Each clamp on the pump needs a rod that slides and turns in the block above the deck, with a jaw on top and a spring seat at its foot. Two a pump, so 600 a year. It gets wet with samples and ethanol.

Datum: the deck's top, z up. Two PTFE-lined bushes of 8 mm bore sit at z 0 to 10 and 13.5 to 23.5. The jaw is 14 high with a 5.2 mm hole, and bears on the barrel 28 mm off the rod's axis; its underside must travel from z 23.5 to at least 66. Above it comes a knob with an M5 thread, 8.5 deep.

The spring seat has the same thread and extends 20.5 below the rod's shoulder. On the way up it stops against a guide whose lower end is at z −7.4. The case's floor is at z −76.2. The spring pulls with up to 18 N.

Two stops fix the length between shoulders. At 78 mm, the seat's end is at 23.5 − 78 − 20.5 = −75.0 with the jaw down, 1.2 mm above the floor. Raised until the seat meets the guide, the jaw's underside is at 78 − 7.4 = 70.6 mm.

The shank is 7.94 mm bright bar in 303 stainless, left as drawn. That gives 0.06 mm of play in the bushes and saves grinding. Only the ends are turned.

The jaw's offset could make the rod jam, but over 23.5 mm of guide that takes a friction above 23.5 / (2 x 28) = 0.42, far more than PTFE lining has.

The upper stud is 21 mm long: 14 mm in the jaw and 7 mm in the knob. It is plain for 11 mm, then threaded M5 for 10 mm, run-out included, so that the thread starts 3 mm inside the jaw and the knob screws down onto it. The lower one is 7 mm long, with a relief at the shoulder so that the seat screws home. A 0.6 mm chamfer leads the shank into the bushes.

The model, in FreeCAD:

```python
"""Post, z up from its upper shoulder, where the jaw's underside rests (not from the deck's top)."""

import FreeCAD as App
import Part
from FreeCAD import Vector

THREAD_CHAMFER = 0.6
JAW_H = 14
POST_D, POST_L = 7.94, 78  # it runs on down through the deck
STUD_D = 5
STUD_L = 7
STUD_RELIEF_D = 3.9
STUD_RELIEF_W = 1.6


def make_ring(outside, bore, length):
    ring = Part.makeCylinder(outside / 2, length)
    return ring.cut(Part.makeCylinder(bore / 2, length))


post = Part.makeCylinder(POST_D / 2, POST_L, Vector(0, 0, -POST_L))
bottom = min(post.Edges, key=lambda e: e.CenterOfMass.z)
post = post.makeChamfer(THREAD_CHAMFER, [bottom])  # leads it into the bushes

stud = Part.makeCylinder(
    STUD_D / 2, STUD_L + POST_L + JAW_H + STUD_L, Vector(0, 0, -POST_L - STUD_L)
)
ends = sorted(stud.Edges, key=lambda e: e.CenterOfMass.z)
stud = stud.makeChamfer(THREAD_CHAMFER, [ends[0], ends[-1]])
post = post.fuse(stud).removeSplitter()

relief = make_ring(POST_D, STUD_RELIEF_D, STUD_RELIEF_W)
relief.translate(Vector(0, 0, -POST_L - STUD_RELIEF_W))
post = post.cut(relief).removeSplitter()

result = post
Part.show(result)
```
